An FPV camera of about 8 g hangs between two brackets, one on each side, and the pilot sets its tilt by hand. The bracket fills the 5 mm between the camera's side and the wall of a cage. On the camera's tilt axis an M2 screw, 6 mm long with a head 3.8 mm across and 2 mm high, enters the camera's threaded hole, which is 4.7 mm deep. It must act as both pivot and clamp, stay within the 5 mm, and be reached by a key from the cage side. Two M2 screws come through the cage wall, each 8.4 mm from the tilt axis and 74° apart about it. The tilt must hold through vibration and hard turns. One shape should serve both sides: 3,000 a year.

Three screws set the shape: a round boss on the tilt axis and two arms, 4.6 mm wide, that fork to the cage screws. The fork is the same about its middle line, so it fits left and right. It is milled from 5 mm aluminium 7075-T6, which holds small threads well, then tapped and anodised.

The boss is 7.4 mm across. A 5.3 mm counterbore leaves a 2.2 mm floor for the pivot screw to clamp. A 0.5 mm wave washer goes under the head, so the clamp stays tight as parts settle. Floor, washer and head add up to 4.7 mm, 0.3 mm below the outer face, and the screw reaches 3.3 mm into the camera.

The cage screws run in M2 threads drilled through the arms' ends. The inner corners of the fork are rounded by 1.6 mm and the edges broken by 0.4 mm. Whether friction holds the tilt in hard turns is to be tested.

CAD program (FreeCAD, mm):

```python
"""Camera cheek. A fork between camera and cage side, z outward; one shape serves both sides. The camera turns and clamps on its boss."""

import math
import FreeCAD as App
import Part
from FreeCAD import Vector

M2_CLEAR = 2.2
CAGE_T = 5
CAGE_X = 17
EDGE_BREAK = 0.4
CAMERA_W = 19
CHEEK_REACH = 8.4
CHEEK_SPREAD = 37
CHEEK_T, CHEEK_W, CHEEK_BOSS = CAGE_X - CAGE_T / 2 - CAMERA_W / 2, 4.6, 7.4
CHEEK_BORE, CHEEK_FLOOR = 5.3, 2.2  # sinks the pivot screw and its washer


def turned(u, v, angle):
    c, s = math.cos(math.radians(angle)), math.sin(math.radians(angle))
    return u * c - v * s, u * s + v * c


def slot(length, width, angle):
    """An arm from the boss centre, flat at the start and round at the end."""
    r = width / 2
    outline = [(0, -r), (length, -r), (length + r, 0), (length, r), (0, r)]
    a, b, tip, c, d = [Vector(*turned(u, v, angle), -CHEEK_T / 2) for u, v in outline]
    edges = [
        Part.LineSegment(a, b).toShape(),
        Part.Arc(b, tip, c).toShape(),
        Part.LineSegment(c, d).toShape(),
        Part.LineSegment(d, a).toShape(),
    ]
    return Part.Face(Part.Wire(edges)).extrude(Vector(0, 0, CHEEK_T))


CHEEK_HOLES = [turned(CHEEK_REACH, 0, s * CHEEK_SPREAD) for s in (1, -1)]


def cheek_fork():
    boss = Part.makeCylinder(CHEEK_BOSS / 2, CHEEK_T, Vector(0, 0, -CHEEK_T / 2))
    arms = [slot(CHEEK_REACH, CHEEK_W, s * CHEEK_SPREAD) for s in (1, -1)]
    fork = boss.multiFuse(arms).removeSplitter()
    # the three inner corners: one between the arms, two where they leave the boss
    upright = [e for e in fork.Edges if e.BoundBox.ZLength > CHEEK_T / 2]
    upright.sort(key=lambda e: math.hypot(e.CenterOfMass.x, e.CenterOfMass.y))
    return fork.makeFillet(1.6, upright[:3])


cheek = cheek_fork()
rims = [e for e in cheek.Edges if abs(e.CenterOfMass.z) > CHEEK_T / 2 - 0.01]
cheek = cheek.makeChamfer(EDGE_BREAK, rims)

cuts = [
    Part.makeCylinder(M2_CLEAR / 2, CHEEK_T + 2, Vector(0, 0, -CHEEK_T / 2 - 1)),
    Part.makeCylinder(CHEEK_BORE / 2, CHEEK_T, Vector(0, 0, CHEEK_FLOOR - CHEEK_T / 2)),
]
for x, y in CHEEK_HOLES:
    cuts.append(Part.makeCylinder(1, CHEEK_T + 2, Vector(x, y, -CHEEK_T / 2 - 1)))  # M2
for tool in cuts:
    cheek = cheek.cut(tool)

result = cheek
Part.show(result)
```
